At the front of a rubber track runs an idler made of two flat discs, 9.5 mm thick, on a common hub. Measured from the track's middle, the discs must start 12 mm to each side; they have 56.3 mm centre holes and six M6 bolts on a 72 mm circle. The hub turns on two sealed 6004 bearings (20 x 42 x 12 mm), whose inner rings are held 46 mm apart by a collar on the fixed axle, 25 mm in diameter, and clamped there. The track pulls with up to 2.1 kN, and steering pushes sideways. It works in soil and wet, and the yearly need is 60.

All of it is round, so I turn it from 6061 in two chuckings. A flange 24 mm thick and 84 in diameter spaces the discs, and 56 mm shoulders on both sides centre them. The six 6.6 mm holes go through, so each bolt clamps both discs.

The hub is 70 mm long, which puts the bearings 58 mm apart between centres, well outside the discs, so a sideways push on the rim tips it little. The outer rings turn under the load and would creep in soft aluminium, so their seats are 41.98 mm, a light press, with 7 mm of wall round them.

The inner rings are already clamped on the collar. I make one seat 12.3 mm deep instead of 12, so that the hub's shoulders can't squeeze the balls as well. The 37 mm bore between the seats clears the collar.

The part in CadQuery (millimetres):

```python
"""Idler hub."""

import cadquery as cq

CLEAR = {3: 3.4, 4: 4.5, 5: 5.5, 6: 6.6, 8: 9, 10: 11}
BEARINGS = {"6700": (10, 11.8, 15, 4), "6701": (12, 14.2, 18, 4), "6702": (15, 17.2, 21, 4), "6803": (17, 19.9, 26, 5), "6804": (20, 23.8, 32, 7), "6805": (25, 28.8, 37, 7),
            "6001": (12, 17.1, 28, 8), "6004": (20, 27, 42, 12), "6005": (25, 32, 47, 12)}  # bore, inner ring, outside, width
IDLER_HUB_D = 56
IDLER_HUB_L = 70
IDLER_FLANGE = (84, 24)
IDLER_BCD = 72
TIGHT = 0.02

IDLER_END, IDLER_COLLAR, IDLER_SEAT = IDLER_HUB_L / 2, IDLER_HUB_L / 2 - BEARINGS["6004"][3], BEARINGS["6004"][2] - TIGHT


def make_idler_hub():
    flange = (
        cq.Workplane("XY")
        .cylinder(IDLER_FLANGE[1], IDLER_FLANGE[0] / 2)
        .edges("%CIRCLE")
        .chamfer(0.5)
    )
    bore = cq.Workplane("XY").cylinder(IDLER_HUB_L, 37 / 2)
    lower_seat = (
        cq.Workplane("XY", origin=(0, 0, -IDLER_END))
        .circle(IDLER_SEAT / 2)
        .extrude(IDLER_END - IDLER_COLLAR)
    )
    upper_seat = (
        cq.Workplane("XY", origin=(0, 0, IDLER_COLLAR - 0.3))
        .circle(IDLER_SEAT / 2)
        .extrude(IDLER_END - IDLER_COLLAR + 0.3)
    )
    bolt_holes = (
        cq.Workplane("XY", origin=(0, 0, -IDLER_FLANGE[1] / 2))
        .polarArray(IDLER_BCD / 2, 30, 360, 6)
        .circle(CLEAR[6] / 2)
        .extrude(IDLER_FLANGE[1])
    )
    return (
        cq.Workplane("XY")
        .cylinder(IDLER_HUB_L, IDLER_HUB_D / 2)
        .edges("%CIRCLE")
        .chamfer(1)
        .union(flange)
        .cut(bore)
        .cut(lower_seat)
        .cut(upper_seat)
        .faces("<Z or >Z")
        .edges(cq.selectors.RadiusNthSelector(0))
        .chamfer(0.5)
        .cut(bolt_holes)
    )


result = make_idler_hub()
```
